- Clamps the protective earth lead to a robot's cast aluminium base.
- Datum: the face of a ledge, 8.5 mm thick, with an M5 thread right through it.
- On the ledge lie a ring terminal, 1 mm thick, and a toothed lock washer, 0.6 mm thick, both with 5.3 mm holes.
- A connector plate closes the window 5.5 mm above the ledge, and nothing may touch it.
- The window's wall stands 5.5 mm from the thread's axis.
- It is undone through the window with a hand key while the robot hangs.
- Dry indoor air; one per robot, 150 a year.

The height decides the head. Terminal and washer take 1.6 mm of the 5.5 mm, which leaves 3.9 mm. A normal M5 cap head is 5 mm high and would press on the connector plate. A button head is 2.75 mm high and leaves 1.15 mm of air. Its 9.5 mm diameter also passes the wall, with 0.75 mm to spare.

The length is 10 mm: less the 1.6 mm of stack, 8.4 mm of thread stands in the 8.5 mm ledge, so the whole thread is used and nothing sticks out behind.

It is a standard ISO 7380 M5 × 10, cold headed in steel with a rolled thread and bought from stock. The 3 mm hexagon socket takes a key straight down through the window.

The model, in FreeCAD:

```python
"""Earth screw. z = 0 is the underside of its head, 1.6 mm above the ledge's face; the thread points to -z."""

import math

import FreeCAD as App
import Part
from FreeCAD import Vector

BUTTON_HEAD = {3: (5.7, 1.65, 2), 4: (7.6, 2.2, 2.5), 5: (9.5, 2.75, 3)}                   # ISO 7380: head, height, key


def shank(d, length):
    tip = min(0.12 * d, 0.6)
    return [(0, -length), (d / 2 - tip, -length), (d / 2, tip - length)]


def key_socket(top, key):
    radius = key / 2 / math.cos(math.radians(30))
    corners = [Vector(radius * math.cos(math.radians(a)), radius * math.sin(math.radians(a)), top) for a in range(0, 360, 60)]
    return Part.Face(Part.makePolygon(corners + corners[:1]))


def make_button_screw(d, length):
    head, height, key = BUTTON_HEAD[d]
    outline = [(0.2 * head, height), (0, height), *shank(d, length), (d / 2, 0), (head / 2, 0), (head / 2, 0.15 * height)]
    points = [Vector(x, 0, z) for x, z in outline]
    edges = [Part.makeLine(a, b) for a, b in zip(points, points[1:])]

    # domed top of the head
    start, end = points[-1], points[0]
    chord = end - start
    radius = 0.6 * head
    sagitta = radius - math.sqrt(radius**2 - (chord.Length / 2) ** 2)
    outward = Vector(chord.z, 0, -chord.x).normalize()
    middle = (start + end) * 0.5 + outward * sagitta
    edges.append(Part.Arc(start, middle, end).toShape())

    screw = Part.Face(Part.Wire(edges)).revolve(Vector(0, 0, 0), Vector(0, 0, 1), 360)
    return screw.cut(key_socket(height, key).extrude(Vector(0, 0, -0.6 * height)))


result = make_button_screw(5, 10)
Part.show(result)
```
